Between an instrument's keypad film and the board with its snap domes lies a thin layer that joins them. Datum: panel centre, x right, y up, mm.
- Bonds the film to the key board, to the panel round it and to the display pane.
- Film: 157 wide, straight sides 82 high, upper edge bowed up 7, lower edge down 5; corners R1 above, R5 below.
- Room between board and film: 0.25 at most.
- Domes 0.5 high, 8.4 across, travel 0.35. The film is hollowed 0.4 over each, and must flex freely round it.
- Hollows at their widest: 10.1×11.1 at x ±11.75 and ±35.25, y −0.5 and −26; 19.1×9.6 at (−65,−13) and (−65,−25); 17.1 round at (58,−13.5).
- The film has open windows for a display, 85×18 at (0,24), and a lamp, 3.2 round at (−72.5,−1). Liquid must not enter there, and light must pass.
- 1,500 a year.

Light has to pass at two places where the film is open, and liquid must not. So the layer is clear polyester, and it runs unbroken under both windows. It has adhesive on both sides and the same outline as the film, to seal right out to the edge.

With adhesive all over its upper side, though, the layer would lie bare and sticky in both windows, catch dust and dim the display. The upper adhesive is therefore a layer of its own, 0.05 mm thick, with 85 × 18 mm and 3.2 mm round cut out at the windows before it is laminated to the polyester. The polyester is 0.1 mm thick, and the lower adhesive 0.05 mm.

At 0.2 mm thick it adds to the film's 0.4 mm hollow and leaves 0.1 mm above a dome at rest.

Where the film must flex, the layer is cut away: 18 × 16 mm round each of the eight small keys, 19.5 × 16 mm at the two bars and 21 mm round start. The bars lie only 12 mm apart, so their openings run into one. The strip left beside them at the outer edge is 3.75 mm wide, and 2.4 mm remains between that opening and the lamp's window.

Were the openings closed pockets, the film could not flex freely. A small key has about 100 mm³ of air under it, and pressing it down 0.45 mm displaces about 45 of that, which would have nowhere to go. Channels 2 mm wide therefore join all the openings, clear of the two windows and the outer edge: one runs from the bars to start between the two rows of small keys, and four cross it to join each upper key to the one below. The eight small keys alone then share about 800 mm³, and losing 45 of that raises the pressure by only 6%.

A laser cuts it from sheet, the windows in the upper adhesive before laminating and all else after, so no tool is needed.

The model, in OpenSCAD:

```openscad
// Key spacer.

$fn = 96;

KEYPAD = [157, 82];
KEYPAD_ARCH = [7, 5];
KEYPAD_R = 5;
ARROW_KEYS = [for (y = [-0.5, -26], i = [0:3]) [23.5 * (i - 1.5), y]];
BAR_KEYS = [[-65, -13], [-65, -25]];
START_KEY = [58, -13.5];
SPACER_T = 0.2;
// the openings in which the film flexes
ARROW_ROOM = [18, 16];
BAR_ROOM = [19.5, 16];
START_ROOM = 21;
// channels through which the air under a pressed key escapes to the others
CHANNEL_W = 2;
// the film's windows, where the upper adhesive is left out
ADHESIVE_T = 0.05;
WINDOW = [85, 18];
WINDOW_AT = [0, 24];
LAMP = [-72.5, -1];
LAMP_HOLE = 3.2;
eps = 0.01;

function arc(centre, r, from, to, steps) =
    [for (i = [0:steps]) let (t = from + (to - from) * i / steps)
        centre + r * [cos(t), sin(t)]];

// Arched upper edge from right to left, with its corners rounded to r
function arched_edge(rise, r) =
    let (
        a = KEYPAD[0] / 2,
        b = KEYPAD[1] / 2,
        arch_r = (a * a + rise * rise) / (2 * rise),
        arch_y = b + rise - arch_r,
        x = a - r,
        h = sqrt(pow(arch_r - r, 2) - x * x),
        t = atan2(h, x),
        steps = 64,
        arch = arc([0, arch_y], arch_r, t, 180 - t, steps)
    )
    concat(
        arc([x, arch_y + h], r, 0, t, 24),
        [for (i = [1:steps - 1]) arch[i]],
        arc([-x, arch_y + h], r, 180 - t, 180, 24)
    );

module keypad_outline() {
    polygon(concat(
        arched_edge(KEYPAD_ARCH[0], 1),
        [for (p = arched_edge(KEYPAD_ARCH[1], KEYPAD_R)) -p]
    ));
}

module rounded_rectangle(size, r) {
    offset(r = r) square([size[0] - 2 * r, size[1] - 2 * r], center = true);
}

module channel(from, to) {
    hull() {
        translate(from) circle(d = CHANNEL_W);
        translate(to) circle(d = CHANNEL_W);
    }
}

// Clear adhesive film between keypad and key board; it runs unbroken under
// the windows of lamp and display, and seals them.
module key_spacer() {
    difference() {
        linear_extrude(height = SPACER_T)
            difference() {
                keypad_outline();
                for (p = ARROW_KEYS) translate(p) rounded_rectangle(ARROW_ROOM, 2);
                for (p = BAR_KEYS) translate(p) rounded_rectangle(BAR_ROOM, 2);
                translate(START_KEY) circle(d = START_ROOM);
                // From the bars to start, and across it between the two rows;
                // no ring of channels, which would cut a piece loose
                channel([BAR_KEYS[0][0], START_KEY[1]], START_KEY);
                for (i = [0:3]) channel(ARROW_KEYS[i], ARROW_KEYS[i + 4]);
            }
        // No upper adhesive in the windows
        translate([0, 0, SPACER_T - ADHESIVE_T])
            linear_extrude(height = ADHESIVE_T + eps) {
                translate(WINDOW_AT) square(WINDOW, center = true);
                translate(LAMP) circle(d = LAMP_HOLE);
            }
    }
}

key_spacer();
```
